- Last stop for a robot's turning column, one at each end of its travel. It is spoilt in a runaway and then replaced through a small window.
- A steel block, 15.2 mm wide, slides round a ring-shaped groove and hits the part's end, 81.5 mm from the column's axis. The part lies square to the radius at the middle of its free length. The block's end is radial, so it arrives 13.4° out of square and touches the part's inner edge first.
- Energy in the worst hit: 320 J.
- The drive's peak of 620 Nm may press on it at any time and must not mark it: 7.6 kN at that radius.
- The cast lug behind the block bears at most 24 kN.
- Far end: a round socket, 12.1 mm across and 5 deep. Retaining compound, of a grade that comes apart, holds the part in it. The block must be met 36 mm from the socket's mouth.
- The groove is about 17 mm high and 19 wide.
- Splashed with gear oil. 3,000 a year.

Between 7.6 kN, which must leave no mark, and 24 kN, which would hurt the lug, I need a nearly steady force. A thin steel tube that folds up lengthwise gives that.

Annealed precision tube, 12 mm by 1.5, has 49.5 mm² of wall and yields at 49.5 × 235 = 11.6 kN. I estimate a mean of 17 kN while it folds, which takes the 320 J in about 19 mm, and a peak of 21. Those figures want a crush test. The free length of 36 mm is three diameters, short enough to fold rather than tip over, and nearly half of it is left after the hit.

The tube bears the 7.6 kN only if the block meets it flat. A radial end leans 13.4° at first touch and presses on the inner edge alone, 5.25 mm off the tube's centre. That makes 154 MPa of thrust and 344 of bending, 498 in all against a yield of 235, and dents the tube. So I ask the block's designer to mill each end parallel to the radius that lies 31.4° from the block's middle, and 18 mm short of it, half the free length. The outer side then leads, and the block stops where it did. The ends turn by about 13° during the hit, so the crush test must swing the block on its arc. The lug pushes above the tube's middle and can tip the block by about 0.6°. With upright ends that opens 0.13 mm across the tube, which shortens by only 0.03 under 7.6 kN, so its upper edge would take the load and be dented too. So I also ask that each end lean back by 0.6° toward its top. It then stands upright once the block has tipped, and the tube bears the 154 MPa of thrust alone, under its yield. The tip hangs on the block's play in height, so the test must let the block tip, and must first show that 7.6 kN leaves no mark.

The piece is sawn square to 41 mm, 5 of them in the socket. It has no other feature. Oil keeps it from rusting, so it stays bare.

CAD program (CadQuery, mm):

```python
"""Damper 1."""

import cadquery as cq

TUBE = (12, 1.5, 36, 5)


def make_damper(tube):
    """Annealed precision tube, EN 10305-4."""
    d, wall, free, socket = tube
    return cq.Workplane("XY").circle(d / 2).circle(d / 2 - wall).extrude(socket + free)


result = make_damper(TUBE)
```
